The vertical guide rail of a wafer port's lift is pushed sideways against three fixed points before its screws are tightened, and this part is one such point, 1,200 a year. With the rail's middle on the front face of a 10 mm aluminium plate as datum, the points lie at 0 and 240 mm up and down, and touch the rail's flat side, which is 7.5 mm from its centreline and 7.5 mm high; guide carriages 34 mm wide pass over them with their undersides 4.3 mm above the plate, and nothing may stand out of the plate's rear. The lift screw's 600 N peak acts 100 mm beside the rail on carriages 130 mm apart, so a point may see 600 x 100 / 130 = 462 N sideways.

A standard dowel pin does this job, so I buy it to ISO 8734, hardened and ground, instead of making it. The ground side gives the rail a true line to lie against, and at 60 HRC the rail's edge does not dent it.

The size is 4 x 12 mm. It stands 4 mm out of the plate, which leaves 0.3 mm under the passing carriages. The other 8 mm are pressed into the plate and end 2 mm short of its rear face. The hole is reamed to 3.98 mm, with its axis 9.5 mm from the rail's centreline: 7.5 mm to the rail's side plus the pin's radius.

If one pin took the whole 462 N near its top, 3.7 mm above the plate, it would see 1,709 N mm, or about 272 MPa in bending, which hardened steel carries easily. The end that goes in first has a 0.63 mm taper to start it straight in the tight hole; the outer edge is rounded to 0.32 mm.

CAD program (build123d, mm):

```python
"""Lift rail dowel."""

import math
from collections import namedtuple
from functools import cache
from build123d import *

LEFT, RIGHT, FRONT, BACK, DOWN, UP = (Vector(v) for v in ((-1, 0, 0), (1, 0, 0), (0, -1, 0), (0, 1, 0), (0, 0, -1), (0, 0, 1)))
SIDES = (-1, 1)
FROM_BASE = (Align.CENTER, Align.CENTER, Align.MIN)
SKIN = 1.5  # polished stainless covers, bent at one thickness


def facing(point, normal, x_dir=None):
    """A place whose z axis points along the normal."""
    return Plane(origin=point, x_dir=x_dir, z_dir=normal).location


LOAD_Z = 900  # SEMI E15.1: load plane
DOCK_STROKE = 70
DOOR_Z = LOAD_Z + 166.5  # SEMI E62: middle of the port door
KEY_X = 129
FRAME = Pos(0, 0, 0)  # datum of the frame plate and what is fitted to it
PLATE_FRONT = -4
SHELF_TOP = 846
TOP_POST = 60
SHELF_Z, SHELF_T = SHELF_TOP - SKIN - TOP_POST, 8  # top of the shelf plate
SHELF_BRACKET_X = 217
Rail = namedtuple("Rail", "width height waist pitch screw head sink top gap block_w block_l steel_l along across deep")
RAIL_15 = Rail(15, 15, 11, 60, 4, 7.5, 5.3, 28, 4.3, 34, 61.4, 39.4, 26, 26, 5)
MINI_15 = Rail(15, 10, 12.6, 40, 3, 6, 4.5, 16, 4, 32, 58.8, 43.4, 25, 25, 4)
MINI_9 = Rail(9, 6.5, 7.4, 20, 3, 6, 3.5, 10, 2, 20, 28.9, 18.9, 10, 15, 3)
SADDLE_Y, SADDLE = -245, (196, 80, 8)
SADDLE_Z = SHELF_Z + MINI_15.top
DOCK_RAIL_X = 80
DOCK_MID = SADDLE_Y + DOCK_STROKE / 2
DOCK_RAILS = [facing((s * DOCK_RAIL_X, DOCK_MID, SHELF_Z), UP, BACK) for s in SIDES]
RISER_X = 50
DOCK_MOTOR_Y = -118
DOCK_BRACKET_T = 8
SADDLE_TOP = SADDLE_Z + SADDLE[2]
STAGE_H = 50
LIFT_RAIL_Z = 455
LIFT_RAIL = facing((0, PLATE_FRONT, LIFT_RAIL_Z), FRONT, UP)
CARRIAGE_HALF = 35
CARRIAGE_T = 12
CARRIAGE_BACK = PLATE_FRONT - RAIL_15.top
CARRIAGE_FRONT = CARRIAGE_BACK - CARRIAGE_T
SCREW_X = 100
SCREW_Z = 310
SUPPORT_PAD = 10
SUPPORT_AXIS = 25
SCREW_Y = PLATE_FRONT - SUPPORT_PAD - SUPPORT_AXIS
LIFT_SCREW = facing((SCREW_X, SCREW_Y, SCREW_Z), UP, LEFT)  # the supports' feet look to the frame plate
NUT_Z = 697
NUT_BRACKET_H = 30
NUT_BRACKET_XS, NUT_BRACKET_ZS = (21, 30), (NUT_Z + 6.5, NUT_Z + NUT_BRACKET_H - 6.5)  # screws on one diagonal, dowels on the other
CHEEK_INNER, CHEEK_T = CARRIAGE_HALF + 1, 10
CHEEK_X = CHEEK_INNER + CHEEK_T / 2
DOOR = Pos(0, 0, DOOR_Z)
DOOR_T = 34
DOOR_FLOOR = 31
DOOR_CABLE_Z = -95
KEYS = [DOOR * facing((s * KEY_X, 0, 0), BACK, UP) for s in SIDES]  # z into the door, x along the key's head
LATCH_OFFSET = 24  # the levers' pins over the keys, at both ends of the stroke
LATCH_RAIL_Y = 27
CROSS_ROD_T = 4
CROSS_ROD_Y = LATCH_RAIL_Y - MINI_9.top - CROSS_ROD_T  # its front face
LATCH_NUT_X = 28
LATCH_BLOCK_T = 10
LATCH_FOOT_HOLES = (15, 5)
LATCH_FOOT_X = LATCH_NUT_X - LATCH_BLOCK_T / 2


def seats(normal, points, place=FRAME):
    """Where dowels stand on a face, their outer ends looking along the normal."""
    return [place * facing(point, normal) for point in points]


def both_sides(points):
    return [(s * x, y, z) for s in SIDES for x, y, z in points]


def on_each(places, normal, points):
    return [seat for place in places for seat in seats(normal, points, place)]


SHELF_UNDER = SHELF_Z - SHELF_T
DOWEL_LEAD = {3: 0.5, 4: 0.63, 5: 0.8}
Dowel = namedtuple("Dowel", "d length proud piece seats")
DOWELS = {
    "Lift rail dowel": Dowel(4, 12, 4, "Frame plate", seats(UP, [(x, RAIL_15.width / 2 + 2, 0) for x in (-240, 0, 240)], LIFT_RAIL)),  # the rail is pushed against them
    "Screw base dowel": Dowel(4, 12, 5, "Frame plate", seats(BACK, [(0, -SUPPORT_AXIS - SUPPORT_PAD, z) for z in (-8, -54)], LIFT_SCREW)),
    "Nut bracket dowel": Dowel(4, 12, 6, "Lift carriage", seats(FRONT, [(x, CARRIAGE_FRONT, z) for x, z in zip(NUT_BRACKET_XS, NUT_BRACKET_ZS[::-1])])),
    "Shelf dowel": Dowel(5, 16, 6, "Shelf bracket", seats(UP, both_sides([(SHELF_BRACKET_X, -105, SHELF_UNDER)]))),
    "Dock rail dowel": Dowel(3, 10, 3.5, "Shelf plate", seats(UP, [(s * 60, MINI_15.width / 2 + 1.5, 0) for s in SIDES], DOCK_RAILS[0])),  # the left rail is the datum
    "Dock bracket dowel": Dowel(3, 10, 4, "Shelf plate", seats(UP, both_sides([(8, DOCK_MOTOR_Y - DOCK_BRACKET_T / 2, SHELF_Z)]))),
    "Riser dowel": Dowel(4, 12, 5, "Saddle", seats(UP, both_sides([(RISER_X, SADDLE_Y, SADDLE_TOP)]))),
    "Stage dowel": Dowel(4, 12, 5, "Stage riser", seats(UP, both_sides([(RISER_X, SADDLE_Y + 10, LOAD_Z - STAGE_H)]))),
    "Key block dowel": Dowel(3, 8, 2.5, "Key block", on_each(KEYS, UP, [(-18, 0, DOOR_FLOOR), (8, 11, DOOR_FLOOR)])),
    "Latch block dowel": Dowel(3, 8, 4, "Cross rod", seats(FRONT, [(LATCH_FOOT_X + s * LATCH_FOOT_HOLES[0], CROSS_ROD_Y, LATCH_OFFSET + s * LATCH_FOOT_HOLES[1]) for s in SIDES], DOOR)),
    **{f"{side.title()} arm dowel": Dowel(4, 12, 4, f"Cheek {side}", seats(BACK, [(s * CHEEK_X, DOOR_T, 535)])) for s, side in zip(SIDES, ("left", "right"))},
    "Door dowel": Dowel(4, 12, 4, "Door body", seats(BACK, both_sides([(CHEEK_X, DOOR_T, DOOR_CABLE_Z)]), DOOR)),
}


def rounds(*steps, mode=Mode.ADD):
    """Cylinders on the z axis: (diameter, from, to)."""
    for diameter, start, end in steps:
        with Locations((0, 0, (start + end) / 2)):
            Cylinder(diameter / 2, abs(end - start), mode=mode)


@cache
def make_dowel(d, length):
    """ISO 8734. The end that goes in first lies on z = 0."""
    lead = DOWEL_LEAD[d]
    with BuildPart() as pin:
        rounds((d, lead, length))
        fillet(pin.edges().sort_by(Axis.Z)[-1], 0.08 * d)
        Cone(d / 2 - lead * math.tan(math.radians(15)), d / 2, lead, align=FROM_BASE)
    return pin.part


result = make_dowel(DOWELS['Lift rail dowel'][0], DOWELS['Lift rail dowel'][1])
```
